Balls rise through the middle of a joint on which a launcher's head pans. This piece is the joint's fixed, hollow axle. Heights are from the column's top face, mm.

- It stands on that face. A cap screwed to the column has a pocket 55.2 in diameter and 2 deep over it, and above that an opening of 52.7.
- Two ball bearings, 50 x 65 x 7, at heights 8.5 and 22.5, with a 7 mm spacer between their inner rings. They slide on by hand.
- A standard 50 x 2 shaft circlip, groove 47 x 2.15, holds them from height 29.5.
- Ball tube from below: 47 outside, 45.4 inside, entering by 1.7.
- The turning elbow above begins at height 36, with a bore of 42.5.
- Balls of up to 40.6 must not catch.
- Load: 22 N of head and 3 N m of tipping moment.
- Needed: 2,000 a year.

Every feature is round and concentric, and the bearing fit needs close size, so the sleeve is turned from 6061 aluminium tube.

The bearings set the outside at 49.98 mm, which lets the rings slide on. The balls set the inside at 43 mm. The remaining wall of 3.5 mm carries the 3 N m at under 1 MPa: 3,000 / 5,500 mm³.

At the foot a flange of 55 x 2.2 mm fits the cap's pocket. The pocket is 2 mm deep, so the flange stands 0.2 mm proud and takes the pull of the cap's screws. A flange of 2 mm isn't surely clamped: the cap can land on the column first and leave the axle loose. Above it a 52.5 mm shoulder carries the lower inner ring at height 8.5. The circlip's groove is cut at 29.5, directly over the upper ring.

From below, a socket 47.4 mm wide and 2 mm deep takes the ball tube. A 4 mm cone then narrows the bore from 45.6 to 43 mm, so a rising ball meets no step there. The top ends at 35.5 mm, half a millimetre under the elbow. The elbow's bore is 0.25 mm narrower all round; a ball touches that edge only 9° above its widest girth, and slips past.

CAD program (CadQuery, mm):

```python
"""Pan sleeve; z = 0 lies 7 mm above the column's top face, so the foot is at z = -7."""

import cadquery as cq

JOURNAL_PLAY = 0.02
UPPER_TOP = 906
UPPER_LINER = (47, 0.8)
LINER_SINK = 2
BOX_Z = 913
RING_BORE = 50
RING_W = 7
SLEEVE_FLANGE, SLEEVE_SHOULDER, SLEEVE_BORE, SLEEVE_LEAD, CIRCLIP_GROOVE, CIRCLIP_T = (55, 2), 52.5, 43, (1.3, 4), 47, 2
SLEEVE_FOOT = UPPER_TOP - BOX_Z
PAN_BEARINGS = (1.5, 15.5)
ELBOW_H = 29
FLANGE_PROUD = 0.2  # added to the flange's 2 mm, the depth of the cap's pocket, so that the cap's screws clamp it


def turned(*corners):
    """Revolves a section of (radius, z) about z."""
    return cq.Workplane("XZ").polyline(corners).close().revolve(360, (0, 0, 0), (0, 1, 0))


CIRCLIP_H = PAN_BEARINGS[1] + RING_W
SLEEVE_SOCKET = UPPER_LINER[0] + 0.4

flange, seat, bore, top = SLEEVE_FLANGE[0] / 2, (RING_BORE - JOURNAL_PLAY) / 2, SLEEVE_BORE / 2, ELBOW_H - 0.5
sleeve = turned(
    (SLEEVE_SOCKET / 2, SLEEVE_FOOT),
    (flange, SLEEVE_FOOT),
    (flange, SLEEVE_FOOT + SLEEVE_FLANGE[1] + FLANGE_PROUD),
    (SLEEVE_SHOULDER / 2, SLEEVE_FOOT + SLEEVE_FLANGE[1] + FLANGE_PROUD),
    (SLEEVE_SHOULDER / 2, PAN_BEARINGS[0]),
    (seat, PAN_BEARINGS[0]),
    (seat, top - 0.5),
    (seat - 0.5, top),
    (bore, top),
    (bore, SLEEVE_FOOT + LINER_SINK + SLEEVE_LEAD[1]),
    (bore + SLEEVE_LEAD[0], SLEEVE_FOOT + LINER_SINK),
    (SLEEVE_SOCKET / 2, SLEEVE_FOOT + LINER_SINK),
)
circlip_groove = turned(
    (CIRCLIP_GROOVE / 2, CIRCLIP_H),
    (flange, CIRCLIP_H),
    (flange, CIRCLIP_H + CIRCLIP_T + 0.15),
    (CIRCLIP_GROOVE / 2, CIRCLIP_H + CIRCLIP_T + 0.15),
)

result = sleeve.cut(circlip_groove)
```
